Cables rise through the middle of a robot's turning waist. This part keeps them off the gears and gives the grease seal something to run on. Heights are from its seat on the fixed base.

- Base: 58 mm bore from −12 to 0, four M5 threads on a 76 mm circle, and a 96 mm recess above the seat.
- A gear with a 62 mm bore spins round it from 55 to 121 mm, at up to 1200 rpm.
- A 58 × 72 × 8 mm lip seal, fixed in the turret, runs on it from 124 to 132 mm. The turret is lowered over it with the seal fitted.
- A split rubber bush, 50 mm outside, enters its lower end.
- The 44 mm cable bundle twists 170° each way inside. A cable clamp starts at 149 mm.
- Grease outside, dry inside; 200 a year. The base's threads run through to the dry side, so the flange is set in gasket compound and its screws in locking sealant.

The seal needs a hard, round track and the bush a 50 mm bore, which leaves a 4 mm wall. I turn the tube from C45 hollow bar, because this steel can be hardened just where the lip runs.

The track is 58 mm across, from 120 to 140 mm, hardened and plunge-ground. Below it the tube is 58.3 mm, so the grinding wheel runs out on a small step. That still leaves 1.85 mm to the spinning gear. Above the track, the end tapers from 58 mm at 140 mm to 54 mm at 145 mm, to lead the seal on as the turret comes down. This is 22° and stays clear of the seal. A 1 mm chamfer would be too short: it narrows the end only to 56 mm, at 45°, and a lip for a 58 mm shaft needs about 54 mm and a gentler slope, or it can catch and tear.

A 90 mm flange, 6 mm thick, takes the four screws with room for their heads beside the tube. Under it, a 57.96 mm spigot centres the tube in the base. Both mouths of the bore are chamfered by 1.5 mm to spare the cables.

CAD program (CadQuery, mm):

```python
"""Cable tube, upright along z. Its seat on the base, from which the brief counts heights, is at z = 255."""

import math
import cadquery as cq

LEAD = 0.5  # lead-in chamfer of bores and spigots
CLEAR = {3: 3.4, 4: 4.5, 5: 5.5, 6: 6.6, 8: 9, 10: 11, 16: 18}


def chamfered(corners):
    """A turned profile, in which (radius, level, c) is a corner broken by c."""
    out = []
    for before, here, after in zip(corners[-1:] + corners[:-1], corners, corners[1:] + corners[:1]):
        if len(here) < 3:
            out.append(here)
            continue
        for other in (before, after):
            share = here[2] / math.dist(here[:2], other[:2])
            out.append((here[0] + (other[0] - here[0]) * share, here[1] + (other[1] - here[1]) * share))
    return out


RUN_OUT = 0.15
TUBE_SEAT, TUBE_FLANGE, TUBE, TUBE_BORE, TUBE_TOP, TUBE_PCD = 255, 90, 58, 50, 400, 76
TUBE_FLANGE_THICK = 6
TUBE_FOOT = 245
TUBE_TAPER = (54, 5)  # the top's diameter and the taper's length: it leads the lip seal on
TUBE_TRACK = (TUBE_TOP - 25, TUBE_TOP - TUBE_TAPER[1])  # hardened and plunge-ground for the lip seal
TUBE_PROFILE = chamfered([
    (TUBE_BORE / 2, TUBE_FOOT, 1.5),
    (TUBE / 2 - 0.02, TUBE_FOOT, LEAD),
    (TUBE / 2 - 0.02, TUBE_SEAT),
    (TUBE_FLANGE / 2, TUBE_SEAT, LEAD),
    (TUBE_FLANGE / 2, TUBE_SEAT + TUBE_FLANGE_THICK, LEAD),
    (TUBE / 2 + RUN_OUT, TUBE_SEAT + TUBE_FLANGE_THICK),
    (TUBE / 2 + RUN_OUT, TUBE_TRACK[0]),
    (TUBE / 2, TUBE_TRACK[0]),
    (TUBE / 2, TUBE_TRACK[1]),
    (TUBE_TAPER[0] / 2, TUBE_TOP),
    (TUBE_BORE / 2, TUBE_TOP, 1.5),
])

tube = cq.Workplane("XZ").polyline(TUBE_PROFILE).close().revolve(360, (0, 0), (0, 1))

holes = (
    cq.Workplane("XY", origin=(0, 0, TUBE_SEAT))
    .polarArray(TUBE_PCD / 2, 45, 360, 4)
    .circle(CLEAR[5] / 2)
    .extrude(TUBE_FLANGE_THICK)
)

result = tube.cut(holes)
```
